- Couples the two joints of a robot finger: as the knuckle closes, this part pushes the fingertip round.
- Datum is the knuckle axis, with y to the finger's back and z to its tip. With the finger straight, one hardened 2 mm pin stands at (−3.90, −1.82) on the palm and the other at (0.45, 36.11) on the fingertip.
- Both pins are fixed; the part turns on them through about 80°.
- At each end it runs in a slot 2 mm wide, with room for a radius of about 2.5 mm round the pin.
- A spring lies beside it, 1.05 mm from the middle plane.
- Compression up to 190 N, when the drive stalls with the finger closed.
- Greased, dry, indoors.
- 1,200 a year.

The pins are 38.17 mm apart, and the load is compression, so buckling comes first. A flat strip 1.5 mm thick and 2.8 mm wide has I = 2.8 × 1.5³ / 12 = 0.79 mm⁴. Euler's formula gives π² × 190,000 × 0.79 / 38.17² = 1,010 N, but that is 240 MPa on the 4.2 mm² section, and annealed 304 yields at 205 MPa. So Johnson's formula applies: 205 × (1 − 205 / (4 × 240)) = 161 MPa. The strip buckles at about 680 N, three and a half times the load.

The thickness leaves 0.25 mm on each side in the 2 mm slots, and 0.3 mm to the spring. The eyes have a radius of 2 mm, so they turn inside those slots.

Stainless 304 sheet needs no coating. The outline is cut by laser with undersized eyes, which are then drilled and reamed to 2.03 mm in a jig. The jig sets the centre distance, and with it the fingertip's angle. Small lead-ins on both faces help the pins in; the remaining 1.1 mm land sees 190 / (2 × 1.1) = 86 MPa.

CAD program (CadQuery, mm):

```python
"""Finger strut, lying flat: the palm pin's axis is at the origin, x runs to the fingertip's pin, and z through the thickness."""

import math
import cadquery as cq

LINK_PIN_D = 2
PLAY = 0.03
EYE_D = LINK_PIN_D + PLAY
EYE_LEAD_IN = 0.2
EYE_R, STRUT_W = 2, 2.8
STRUT_T = 1.5


def polar(radius, degrees):
    return radius * math.cos(math.radians(degrees)), radius * math.sin(math.radians(degrees))


LEVER = polar(4.5, -40)  # from the fingertip's joint to the pin that the strut pushes and the spring pulls on
JOINT = (-3, 39)
ANCHOR = polar(4.3, 205)

length = math.dist(ANCHOR, (JOINT[0] + LEVER[0], JOINT[1] + LEVER[1]))
thickness = STRUT_T

# The fillets between eye and bar have the eye's radius, so each meets the eye halfway between the two centres.
side = STRUT_W / 2
fillet_x, fillet_y = math.sqrt((2 * EYE_R) ** 2 - (side + EYE_R) ** 2), side + EYE_R
eye_x, eye_y = fillet_x / 2, fillet_y / 2

link = (
    cq.Workplane("XY")
    .moveTo(fillet_x, -side)
    .lineTo(length - fillet_x, -side)
    .tangentArcPoint((length - eye_x, -eye_y), relative=False)
    .threePointArc((length + EYE_R, 0), (length - eye_x, eye_y))
    .tangentArcPoint((length - fillet_x, side), relative=False)
    .lineTo(fillet_x, side)
    .tangentArcPoint((eye_x, eye_y), relative=False)
    .threePointArc((-EYE_R, 0), (eye_x, -eye_y))
    .tangentArcPoint((fillet_x, -side), relative=False)
    .close()
    .extrude(thickness)
)

eyes = cq.Workplane("XY").pushPoints([(0, 0), (length, 0)]).circle(EYE_D / 2).extrude(thickness)
link = link.cut(eyes)
link = link.edges("%CIRCLE").edges(cq.selectors.RadiusNthSelector(0)).chamfer(EYE_LEAD_IN)

result = link
```
